- Closes the open end of a blow-air pipe beside a die-spray head.
- Pipe: stainless, 12 mm outside, 9 mm inside, cut square.
- The last side outlet, 5 mm wide, is centred 11 mm from the end and must stay free.
- Air at 6 bar; the cap must never come loose near the press.
- Hot, wet and scaly surroundings.
- 24 a year.

Air pushes on the cap with only 0.6 × π/4 × 9² = 38 N, so tightness matters more than strength. A weld gives both, and can't shake loose as a thread might. The cap is 304, like the pipe, and is turned and parted off the bar in one go.

An 8.9 mm plug centres it in the 9 mm bore while it is welded. At 3 mm long it ends 5.5 mm short of the last outlet. The head is 13 mm across, which leaves a 0.5 mm ledge round the pipe for the weld to run on, and 4 mm thick, so the heat doesn't burn through. The plug's tip is chamfered to find the bore.

The model, in FreeCAD:

```python
"""Pipe cap."""

import FreeCAD as App
import Part
from FreeCAD import Vector

LEAD_IN = 0.5
CAP_D, CAP_T, CAP_PLUG = 13, 4, (8.9, 3)


def half_section(points):
    """The section of a round piece, as radius and height."""
    corners = [Vector(r, 0, z) for r, z in points]
    return Part.Face(Part.makePolygon(corners + corners[:1]))


CAP_SECTION = [
    (0, -CAP_PLUG[1]),
    (CAP_PLUG[0] / 2 - LEAD_IN, -CAP_PLUG[1]),
    (CAP_PLUG[0] / 2, LEAD_IN - CAP_PLUG[1]),
    (CAP_PLUG[0] / 2, 0),
    (CAP_D / 2, 0),
    (CAP_D / 2, CAP_T),
    (0, CAP_T),
]

cap = half_section(CAP_SECTION).revolve(Vector(0, 0, 0), Vector(0, 0, 1), 360)

result = cap
Part.show(result)
```
